A strong coil spring balances a robot's upper arm. This part closes the spring's far end and must let a fitter set its length.

Datum: the face on which the spring presses.
- Spring: 88 outside, 60 inside, pressing with 5.6 to 8.2 kN.
- Four M6 threaded rods on a 101 circle, at 45°, hold the part back; nuts measure 10 across flats.
- The tube around it has a 115 bore.
- At 0° a wire channel passes lengthwise, 16 wide and 10 high, its back 46.5 from the axis. It hangs from this part by one M3 screw, 7 mm beyond the datum.
- The spring must stay centred as it works.
- Quantity: 120 a year.

Each rod carries 8.2 / 4 = 2.1 kN, about 100 MPa in an M6 thread, so four are enough. They stand outside the spring with 3.5 mm between rod and coil.

The part is a disc, 114 across and 14 thick, turned from 7075 and anodised. The rods go through plain 6.6 holes. Nuts on both sides fix the plate anywhere along the thread, so the fitter sets the spring's length and keeps the plate square with the same four rods.

A nose 59 in diameter reaches 20 mm into the spring and centres it. Its end tapers to 56 so that it finds the coil. A 40 bore lightens plate and nose.

At 0° a notch 22 wide clears the channel. Its floor is where the channel's back lies, and there an M3 thread, 8 mm deep, holds it.

The model, in CadQuery:

```python
"""Spring plate."""

import cadquery as cq

PITCH = {3: 0.5, 4: 0.7, 5: 0.8, 6: 1, 8: 1.25, 10: 1.5, 12: 1.75, 16: 2}
CLEAR = {3: 3.4, 4: 4.5, 5: 5.5, 6: 6.6, 8: 9, 10: 11, 12: 13.5}

SPRING_D = 88
SPRING_WIRE = 14
SPRING_PLATE_T = 14
SPRING_PLATE_D = 114
SPRING_NOSE = 20
TIE_RODS = (101, 4, 6, 45)  # pitch circle diameter, count, screw, start angle
CHANNEL = (16, 10, 1.5)
CHANNEL_FLOOR = 46.5


def half_section(profile):
    """The sketch of a round piece, from its corners as (diameter, z)."""
    return cq.Workplane("XZ").polyline([(d / 2, z) for d, z in profile]).close()


def blind_thread(m, depth, at):
    """The room of a blind tapped hole going in along -x: the thread, and the drill's run-on."""
    core, floor = round(m - PITCH[m], 1), -depth - 3 * PITCH[m]
    return (
        cq.Workplane("XY", origin=at)
        .polyline([(0, 0), (0, m / 2), (-depth, m / 2), (-depth, core / 2),
                   (floor, core / 2), (floor - 0.18 * core, 0)])
        .close()
        .revolve(360, (0, 0, 0), (1, 0, 0))
    )


SPRING_BORE = SPRING_D - 2 * SPRING_WIRE
PLATE_INSIDE = [(40, SPRING_PLATE_T), (40, -SPRING_NOSE)]
PLATE_OUTSIDE = [(SPRING_BORE - 4, -SPRING_NOSE), (SPRING_BORE - 1, 3 - SPRING_NOSE), (SPRING_BORE - 1, 0),
                 (SPRING_PLATE_D, 0), (SPRING_PLATE_D, SPRING_PLATE_T)]
CHANNEL_NOTCH = CHANNEL[0] + 6
CHANNEL_THREAD = 8

plate = half_section(PLATE_INSIDE + PLATE_OUTSIDE).revolve(360, (0, 0, 0), (0, 1, 0))

pcd, count, screw, start = TIE_RODS
tie_rod_holes = (
    cq.Workplane("XY")
    .polarArray(pcd / 2, start, 360, count)
    .circle(CLEAR[screw] / 2)
    .extrude(SPRING_PLATE_T)
)

notch = (
    cq.Workplane("XY", origin=(CHANNEL_FLOOR + 20, 0, 0))
    .rect(40, CHANNEL_NOTCH)
    .extrude(SPRING_PLATE_T)
    .edges("|Z")
    .fillet(3)
)

result = (
    plate
    .cut(tie_rod_holes)
    .cut(notch)
    .cut(blind_thread(3, CHANNEL_THREAD, (CHANNEL_FLOOR, 0, SPRING_PLATE_T / 2)))
)
```
